Each side of a tractor's rear differential runs in a taper roller bearing deep inside the axle housing. This part carries the bearing's outer ring and gives the wet brake its seat. Distances are measured outward from the tractor's middle, along the axle.

- Bearing ring: 160 mm outside, 26 wide, its back at 142.5. The rollers need a free bore of 136 there.
- Housing: 250 mm bore through a wall from 228 to 260, with eight M12 threads on a 274 circle.
- Brake: body 221.8 mm across, from 175 to 275; its flange is 296 across and 8 thick, and shares the M12 screws.
- Brake oil enters from straight above, through a 10 mm hose at 205.
- Turning parts lie inside 110 and beyond 294.5.
- Load: about 70 kN radially, plus outward thrust.
- Bath of gear oil.
- 20 a year.

The bearing sits almost 100 mm inside the wall that supports it, so the part is a flanged cup. I turn it from S355 bar, cutting the bearing seat and the 250 mm spigot in one chucking so that they run true to each other. At 20 a year the swarf costs less than a casting pattern.

The spigot is 250 g6, which is 249.956 to 249.985 mm, and I ask the housing's designer to make the bore 250 H7. Eight M12 screws at about 40 kN each hold only 38 kN by friction (0.12), so the 70 kN can push the bearing, and the crown wheel with it, as far as the spigot's play allows. A spigot of 249.84 mm would have 0.16 mm of play in the 250 mm bore and let them 0.08 mm off centre. With g6 in H7 the play is 0.015 to 0.09 mm, so they sit 0.045 mm off centre at most.

The seat is 159.96 mm, a light press on the ring. A 25 mm thick web behind it takes the thrust, and its 142 mm bore clears the rollers.

The brake needs a 222 mm pocket, which leaves a 14 mm wall. Bending at the housing is 70 kN × 98 mm = 6.9 kN m, only 12 MPa.

The flange is 15 mm thick and ends at 275. With the brake's flange and the screw heads on top, the stack reaches 290.5 and stays 4 mm clear of the turning parts. A 12 mm hole in the top of the wall lets the brake's oil in.

CAD program (CadQuery, mm):

```python
"""Bearing cartridge. z runs outward along the axle from the tractor's middle, and y points up."""

import cadquery as cq

CLEAR = {3: 3.4, 4: 4.5, 5: 5.5, 6: 6.6, 8: 9, 10: 11, 12: 13.5, 16: 17.5, 20: 22, 24: 25}
CAGE_BEARING = (90, 160, 32.5, 26)  # 30218
CUP_GRIP = 0.04
CAGE_SEAT = round(CAGE_BEARING[1] - CUP_GRIP, 2)
HOUSING_Y = 260
CARTRIDGE_D = 250
BRAKE_PORT = 205
CAGE_Y = 110
CARTRIDGE_FLANGE = 15
CARTRIDGE_PCD = 274


def cartridge_profile():
    seat, top = CAGE_Y + CAGE_BEARING[2], HOUSING_Y + CARTRIDGE_FLANGE
    spigot = CARTRIDGE_D / 2 - 0.015  # 250 g6, drawn at the middle of its tolerance, for a housing bore of 250 H7
    return [(CAGE_SEAT / 2, CAGE_Y + 5), (97, CAGE_Y + 5), (spigot, seat + 5), (spigot, HOUSING_Y), (148, HOUSING_Y), (148, top - 1), (147, top), (111, top), (111, seat + 25), (71, seat + 25), (71, seat), (CAGE_SEAT / 2, seat)]


cup = cq.Workplane("XZ").polyline(cartridge_profile()).close().revolve(360, (0, 0, 0), (0, 1, 0))
cup = (
    cup.faces(">Z")
    .workplane(origin=(0, 0, 0))
    .polarArray(CARTRIDGE_PCD / 2, 22.5, 360, 8)
    .hole(CLEAR[12], CARTRIDGE_FLANGE)
)

# way to the brake's port
port = cq.Workplane("XZ", origin=(0, 105, BRAKE_PORT)).circle(12 / 2).extrude(-25)

result = cup.cut(port)
```
